Job: pass one motor's torque to the middle of three concentric shafts in a robot's forearm.

Positions are taken from the motors' mounting face, going down into the gear room. The driving pinion has 20 teeth of module 2.5 with 20° pressure angle, is 24 mm wide from 50 to 74 mm, and lies 115 mm off the shaft's axis. The shaft measures 40.012 mm and ends at 51 mm. It has two opposite keys, 12 mm wide and 2.1 mm proud, from 52 to 72 mm. Another gear turns on its own from 79 mm down.

The gear goes on late, through a 290 mm opening. By then the bevel gears at the shaft's far end are shimmed and in mesh, and no axial force may reach them. Torque is 101 N m lasting, 202 N m peak, at 1,600 rpm in oil. 150 a year.

The pinion and the centre distance give 72 teeth on a 180 mm pitch circle. They run at 15 m/s, so the blank is 16MnCr5, hobbed, case-hardened and honed on its flanks.

What decides the bore is the order of assembly. A press fit would drive the bevel gears out of their setting. The bore is therefore 40.05 mm, 0.038 over the shaft, and the gear slides on by hand with retaining compound.

Two keyways carry the torque. At 101 N m each key takes about 2.4 kN on 20 × 2.1 mm, or 57 MPa, and twice that at peak.

The teeth are 22 mm wide, from 51 to 73 mm, inside the pinion's width. A 56 mm hub adds 5 mm, which lengthens the bonded seat to 25.4 mm between its chamfers and still leaves 1 mm to the next gear. The disc is left solid.

The model, in FreeCAD:

```python
"""A5 drive gear. z = 0 is the lower face of the teeth, 73 mm below the motors' mounting face; z runs up toward the motors."""

import math
import FreeCAD as App
import Part
from FreeCAD import Vector

PLAY = 0.05
LEAD = 0.8
KEY_WIDE, KEY_HIGH, KEY_SUNK = 12, 6, 3.9  # DIN 6885-3 B, a pair, sized by the tubes' wall; bears under 100 MPa at rated torque
MODULE = 2.5
BACKLASH = 0.15
GEAR_W = 22
WRIST_Z = 72
MIDDLE_TUBE = 40
HUB_D, HUB = 56, 5  # the hub lies below z = 0


def polar(r, angle):
    return Vector(r * math.cos(math.radians(angle)), r * math.sin(math.radians(angle)), 0)


def half_tooth(teeth, module, r, backlash=BACKLASH):
    """Half the angle that a 20 degree involute tooth takes at radius r."""
    pitch = teeth * module / 2
    base = pitch * math.cos(math.radians(20))

    def involute(radius):
        a = math.acos(min(1, base / radius))
        return math.tan(a) - a

    return math.degrees((math.pi * module / 2 - backlash) / (2 * pitch) + involute(pitch) - involute(r))


def gear_outline(teeth):
    """A tooth stands on +x."""
    pitch, edges = MODULE * teeth / 2, []
    radii = (pitch - 1.25 * MODULE, pitch - 0.6 * MODULE, pitch, pitch + MODULE)

    def flank(k, side):
        return [polar(r, 360 * k / teeth + side * half_tooth(teeth, MODULE, r)) for r in radii]

    for k in range(teeth):
        up, down = flank(k, -1), flank(k, 1)[::-1]
        following = flank((k + 1) % teeth, -1)
        edges += [
            Part.makeLine(up[0], up[1]),
            Part.Arc(up[1], up[2], up[3]).toShape(),
            Part.makeLine(up[3], down[0]),
            Part.Arc(down[0], down[1], down[2]).toShape(),
            Part.makeLine(down[2], down[3]),
            Part.makeLine(down[3], following[0]),
        ]
    return Part.Face(Part.Wire(edges))


gear = gear_outline(WRIST_Z).extrude(Vector(0, 0, GEAR_W))

hub = Part.makeCylinder(HUB_D / 2, HUB, Vector(0, 0, -HUB))
hub = hub.makeChamfer(0.5, [e for e in hub.Edges if e.BoundBox.ZMax < -HUB + 0.01])
gear = gear.fuse(hub).removeSplitter()

# Bore with a lead at each end
r = (MIDDLE_TUBE + PLAY) / 2
length = HUB + GEAR_W
gear = gear.cut(Part.makeCylinder(r, length, Vector(0, 0, -HUB)))
gear = gear.cut(Part.makeCone(r + LEAD, r, LEAD, Vector(0, 0, -HUB)))
gear = gear.cut(Part.makeCone(r, r + LEAD, LEAD, Vector(0, 0, GEAR_W - LEAD)))

# Keyways on +x and -x
keyway_top = r + KEY_HIGH - KEY_SUNK + 0.3
keyway = Part.makeBox(2 * keyway_top, KEY_WIDE, length, Vector(-keyway_top, -KEY_WIDE / 2, -HUB))

result = gear.cut(keyway).removeSplitter()
Part.show(result)
```
